Please design the guard for the near side of a tomato slicer, where a hand could reach the blades from the side or from above. Datum: bench z = 0, x rearward, y away from the user's side; mm.

- Base: two M5 threaded seats at x = −28.5 and −105.5, y = −68.2, z = 66.4, facing the near side and leaning inward 3° going up. A buttress at x = −151 to −143.5 stands out beyond them, up to z = 71.5.
- Blade holder: a fixed bridge with its top at z = 166. Its face on the guard's side runs at 30° to x, 12.5 from a parallel line through (−53, 10). The window under the bridge begins at x = −138, and the blades' edges lie bare in it, 9 behind that face. A web stands up from the bridge, 9.75 behind the same face.
- Carriage: passes inside, no nearer than y = −54.5 low down and −40 above z = 91. Its top there is at z = 157; only the grip is higher, and it stays behind x = 48.
- Fruit is dropped in behind x = 8.

It may be knocked with 20 N at the top. It gets wet, and is wiped by hand. Yearly need: 8,000.

One bent sheet can close both ways in. It is blanked from 1.5 mm 5052 aluminium, bent once, tumbled and anodised.

The wall is 128 mm long and leans with its seats. It stops at x = −22, so the loading space stays open. The roof turns in level at z = 170.5, 12 mm over the carriage and 3 mm over the bridge. Its free edge is cut at 30° to follow the holder, and ends 0.5 mm short of its face in plan. That makes the roof tapered: 69 mm deep at the rear and 5 mm near the front.

A 20 N knock at the top bends the wall by about 20 × 104³/(3 × 70,000 × 25) = 4 mm, counting only the 90 mm of it about the seats. The carriage is more than 20 mm away there. The front end comes to rest on the fixed bridge after less than 3 mm.

The bend has a 7 mm inside radius, which is kind to a wiping hand, and the outer corners are rounded.

A wall and roof that ended at x = −112, just past the front seat, would stand up to 25 mm from the holder's face, and a finger could reach the bare blade edges through that gap. So both run on 38 mm to x = −150, which leaves under 6 mm beside the blades. Forward of x = −141 the wall starts at z = 75, to clear the buttress; the roof tapers to 5 mm deep and keeps that to its end, where it laps over the bridge and its rounded corner stops 2.8 mm short of the web. The guard therefore has to come off before the holder can be lifted.

CAD program (CadQuery, mm):

```python
"""Large shield, drawn with its wall lying flat.

The wall's outer face is on z = 0 and the bend starts at y = 0. In place, x runs forward,
y up the wall and z inward, and the wall's lower rear corner (0, -LARGE_H, 0) is at LARGE_AT.
"""

from math import cos, radians, tan
import cadquery as cq

CLEAR = {4: 4.5, 5: 5.5, 6: 6.6}  # clearance holes
BLADE_ANGLE = 30
SHEET_T = 1.5  # sheet thickness
LARGE_AT, LARGE_W, LARGE_TOP, LARGE_LEAN, LARGE_R = (-22, -70, 60), 128, 170.5, 3, 7
LARGE_BEND = 90 - LARGE_LEAN
ROOF_LONG, ROOF_SHORT = 69, 5  # depth at the rear, and at the front where it laps over the bridge
STEP_X, STEP_Z = 119, 75  # forward of here the wall starts at this height, clear of the base's buttress
LARGE_H = (LARGE_TOP - LARGE_AT[2]) / cos(radians(LARGE_LEAN)) - (LARGE_R + SHEET_T) * tan(radians(LARGE_BEND / 2))
STEP_Y = (STEP_Z - LARGE_AT[2]) / cos(radians(LARGE_LEAN)) - LARGE_H
LARGE_WALL = [(0, 0), (0, -LARGE_H), (STEP_X, -LARGE_H), (STEP_X, STEP_Y), (LARGE_W, STEP_Y), (LARGE_W, 0)]
LARGE_ROOF = [(0, 0), (LARGE_W, 0), (LARGE_W, ROOF_SHORT),
              ((ROOF_LONG - ROOF_SHORT) / tan(radians(BLADE_ANGLE)), ROOF_SHORT), (0, ROOF_LONG)]
LARGE_HOLES = [(x, 6.5 - LARGE_H) for x in (6.5, 83.5)]  # on the base's seats

axis_z = LARGE_R + SHEET_T

wall = (
    cq.Workplane("XY")
    .polyline(LARGE_WALL).close()
    .pushPoints(LARGE_HOLES).circle(CLEAR[5] / 2)
    .extrude(SHEET_T)
    .faces("|Y").faces("not >Y").edges("|Z").fillet(2)  # the lower corners and the step
)

bend = (
    cq.Workplane("XZ")
    .rect(LARGE_W, SHEET_T, centered=False)
    .revolve(LARGE_BEND, (0, axis_z), (1, axis_z))
)

roof = (
    cq.Workplane("XY")
    .polyline(LARGE_ROOF).close()
    .extrude(SHEET_T)
    .edges("|Z").edges("not <Y").fillet(3)  # all but the corners at the bend
    .rotate((0, 0, axis_z), (1, 0, axis_z), LARGE_BEND)
)

result = wall.union(bend).union(roof)
```
